Three planet gears drive the wave generator of a strain wave gear through this part, at up to 0.27 N m and 150 rpm, in vacuum. The wave generator's rear face is the datum. Its hub has an 8 mm bore that ends 9.8 mm ahead, with a radial M3 set screw at 7.9. Two bearings, 6 x 10 x 3 mm, with a spacer between their inner rings (7.3 mm outside), lie from 10.2 to 18.15, followed by a 5 x 0.5 nut 2.4 long; a plug in the slowly turning output stands at 21.2. The planets' bearings, 3 mm bore and 4.3 outside the inner ring, start 3.2 mm behind the datum, 9.6 mm off the axis, on pins of 2.996 mm. The room round the rear end is 33 mm across. A 2.5 mm sensor shaft runs through the centre independently. Sixty are built a year.

One piece of 303 stainless steel makes disc and shaft, so no joint can shift the planets off the axis. Shaft, thread and bore are turned in one chucking, and the journal is ground.

The disc is 26 mm across and 2.3 thick. Each pin carries only 0.27 / 0.0096 / 3 = 9.4 N and is pressed into a reamed hole of 2.98 mm. Round each hole a boss, 4.2 mm across and 0.4 high, supports the bearing's inner ring and keeps the turning gear off the disc.

The wave generator slides on a seat of 7.97 mm. A flat, 3.5 mm from the axis, takes its set screw, so the torque doesn't rest on friction alone. The journal is 5.996 mm: the bearings slip on, and their thin rings aren't stretched. A 6.9 mm shoulder touches the inner ring only. The 3 mm bore leaves 0.25 mm round the sensor shaft.

The model, in build123d:

```python
"""Planet carrier."""

import math
from build123d import *

EDGE = 0.3  # chamfer of the disc's front edge and of the front ends of seat, journal and thread
SLIP = 0.03
PRESS = 0.02  # the pins' holes are this much under 3 mm, so that a pin of 2.996 has 0.016 of interference
SNUG = 0.004  # the miniature bearings slip on to their journals (g5), so that their rings don't swell
RELIEF_W = 0.9
RELIEF_DEPTH = 0.35
FOOT_DEPTH = 3
WEB_T = 2
SHAFT_BEARING, PLANET_BEARING = (6, 10, 3), (3, 7, 3)  # MR106 and 683
JOURNAL_D = SHAFT_BEARING[0]
SHAFT_W = SHAFT_BEARING[2]
LAND_W = 2
SHAFT_PAIR_L = 2 * SHAFT_W + LAND_W
SHAFT_INNER_LAND = 6.9
SPLINE_T = 6
CUP_L = 23.5
BOSS_T = 2.4
WAVE_BORE = 8
WAVE_HUB_L = 3.8
WAVE_FLAT = 3.5
CLAMP_L = 10.9
SHAFT_BORE = 3
SHAFT_THREAD_D = 5
SHAFT_NUT_T = 2.4
MODULE = 0.4
SUN_TEETH, PLANET_TEETH, PLANETS = 20, 28, 3
ORBIT_R = MODULE * (SUN_TEETH + PLANET_TEETH) / 2
CARRIER_D, CARRIER_T, CARRIER_COLLAR_D, CARRIER_COLLAR_H, CARRIER_BOSS_H = 26, 2.3, 10, 0.5, 0.4
PIN_HEAD_D = 4.2
Z_SPLINE = -FOOT_DEPTH - WEB_T
Z_RING = Z_SPLINE - SPLINE_T
Z_HUB = Z_RING + CUP_L
Z_CLAMP = Z_HUB - BOSS_T
Z_CARRIER_BEARING = Z_CLAMP - CLAMP_L
Z_PLANET = Z_RING - CARRIER_COLLAR_H - CARRIER_T - CARRIER_BOSS_H
CARRIER_BACK, CARRIER_HUB_L, CARRIER_SHOULDER = Z_PLANET - Z_RING, SPLINE_T + WAVE_HUB_L, Z_CARRIER_BEARING - Z_RING
CARRIER_RELIEF, CARRIER_L = CARRIER_SHOULDER + SHAFT_PAIR_L - EDGE, CARRIER_SHOULDER + SHAFT_PAIR_L + SHAFT_NUT_T + EDGE
CARRIER = (
    [(CARRIER_D, CARRIER_BACK), (CARRIER_D, -CARRIER_COLLAR_H, EDGE), (CARRIER_COLLAR_D, -CARRIER_COLLAR_H), (CARRIER_COLLAR_D, 0), (WAVE_BORE - SLIP, 0),
     (WAVE_BORE - SLIP, CARRIER_HUB_L, EDGE), (SHAFT_INNER_LAND, CARRIER_HUB_L), (SHAFT_INNER_LAND, CARRIER_SHOULDER), (JOURNAL_D - SNUG, CARRIER_SHOULDER),
     (JOURNAL_D - SNUG, CARRIER_RELIEF, EDGE), (SHAFT_THREAD_D, CARRIER_RELIEF), (SHAFT_THREAD_D, CARRIER_L, EDGE)],
    [(SHAFT_BORE, CARRIER_BACK), (SHAFT_BORE, CARRIER_L)],
)
PLANET_PIN_HOLE = PLANET_BEARING[0] - PRESS


def polar(radius, angle):
    return radius * math.cos(math.radians(angle)), radius * math.sin(math.radians(angle))


def bolt_circle(pcd, count, first=0):
    return [polar(pcd / 2, first + k * 360 / count) for k in range(count)]


PLANET_HOLES = bolt_circle(2 * ORBIT_R, PLANETS)


def chamfered(contour):
    """The outside and the inside of a turned contour as (diameter, z), with their chamfers worked in."""
    outside, inside = contour
    loop = outside + inside[::-1]
    corners = []
    for before, (d, z, *chamfer), after in zip(loop[-1:] + loop, loop, loop[1:] + loop):
        ways = [Vector((other[0] - d) / 2, other[1] - z).normalized() * chamfer[0] for other in (before, after) if chamfer]
        corners.append([(d + 2 * way.X, z + way.Y) for way in ways] or [(d, z)])
    return sum(corners[: len(outside)], []), sum(corners[len(outside) :], [])[::-1]


def half_section(contour):
    outside, inside = chamfered(contour)
    with BuildSketch(Plane.XZ) as section:
        Polygon(*[(d / 2, z) for d, z in outside + inside[::-1]], align=None)
    return section.sketch


def ring_section(bore, outside, z0, z1, chamfer=0):
    edge = (chamfer,) if chamfer else ()
    return half_section(([(outside, z0, *edge), (outside, z1, *edge)], [(bore, z0), (bore, z1)]))


def spaced(holes, z, facing=1):
    """Places for holes that enter at height z, from above (1) or from below (-1)."""
    return [Location((x, y, z), (0 if facing > 0 else 180, 0, 0)) for x, y in holes]


def thread_relief(diameter, z):
    return ring_section(diameter - 2 * RELIEF_DEPTH, diameter + 1, z, z + RELIEF_W)


with BuildPart() as part:
    revolve(half_section(CARRIER), Axis.Z)
    revolve(thread_relief(SHAFT_THREAD_D, CARRIER_RELIEF), Axis.Z, mode=Mode.SUBTRACT)
    with BuildSketch(Plane.XY.offset(CARRIER_BACK)):
        Circle(CARRIER_D / 2)
        with Locations(PLANET_HOLES):
            Circle(PIN_HEAD_D / 2, mode=Mode.SUBTRACT)
    extrude(amount=CARRIER_BOSS_H, mode=Mode.SUBTRACT)
    with Locations(spaced(PLANET_HOLES, CARRIER_BACK, -1)):
        Hole(PLANET_PIN_HOLE / 2, -CARRIER_BACK)
    with Locations((WAVE_FLAT, 0, SPLINE_T)):
        Box(WAVE_BORE, WAVE_BORE, WAVE_HUB_L, align=(Align.MIN, Align.CENTER, Align.MIN), mode=Mode.SUBTRACT)

result = part.part
```
